At the foot of a pallet stacker's mast, this piece closes the top of a steel box that passes the mast's moment into a support leg. One is needed on each side, 600 a year.

Measure x outward from the truck's centre line, y forward from the front face of an upright cross plate, z from the floor.
- Leg: 120 mm wide, centred on x = 192, top at z = 80.
- Gusset: x 247 to 297, y 114 to 134, top at z = 80.
- Mast rail, a channel open toward the leg: toes at x = 297, web face at x = 340, inner flange faces at y = 12 and y = 122.
- Load: 5.4 kN m a side, tipping toward the forks, from the rail's web to the leg.
- Keep clear of an instrument above z = 99, a guard at x = 126 and a moving plate at y = 141.
- The closed box must breathe while it is welded and coated.

The moment has to reach the rail's web and not just its toes, so the plate runs on between the flanges. It is one flat laser-cut piece of S355, 12 mm thick, which leaves 7 mm under the instrument.

The main part covers leg and gusset from x = 132 to 297 and is 134 mm deep. From there a tongue 109 mm wide reaches 43 mm further to the web, with 0.5 mm of play at each flange so that it drops in before welding. The tongue's two corners are clipped by 5 mm; these openings vent the box. The front corner over the leg has a radius of 20 mm.

Being flat, the same piece turned over fits the other side, so one cutting program makes all 600.

CAD program (CadQuery, mm):

```python
"""Foot plate. Lies across leg and gusset, and reaches between the rail's flanges to its web; its clipped corners vent the box.

Here the cross plate's front face is at y = -149, and z = 0 is this piece's underside, 80 above the floor.
"""

import cadquery as cq

MAST_Y, RAIL_WALL = -82, 12
OUTER_X = 352
OUTER_DEEP = 134
OUTER_WIDE = 55
OUTER_BACK = MAST_Y - OUTER_DEEP / 2
FORK_X = 192
LEG_WIDE = 120
FOOT_PLATE_T = 12

LEG_SIDE = FORK_X + LEG_WIDE / 2
RAIL_TOE = OUTER_X - OUTER_WIDE
OUTER_FRONT = OUTER_BACK + OUTER_DEEP

heel, web, back, near = LEG_SIDE - LEG_WIDE, OUTER_X - RAIL_WALL, OUTER_BACK + RAIL_WALL + 0.5, OUTER_FRONT - RAIL_WALL - 0.5
plate = (
    cq.Workplane("XY")
    .polyline([(heel, OUTER_BACK), (RAIL_TOE, OUTER_BACK), (RAIL_TOE, back), (web - 5, back), (web, back + 5), (web, near - 5), (web - 5, near), (RAIL_TOE, near),
               (RAIL_TOE, OUTER_FRONT), (heel, OUTER_FRONT)])
    .close()
    .extrude(FOOT_PLATE_T)
    .edges("|Z").edges("<X").edges(">Y")
    .fillet(20)
)

result = plate
```
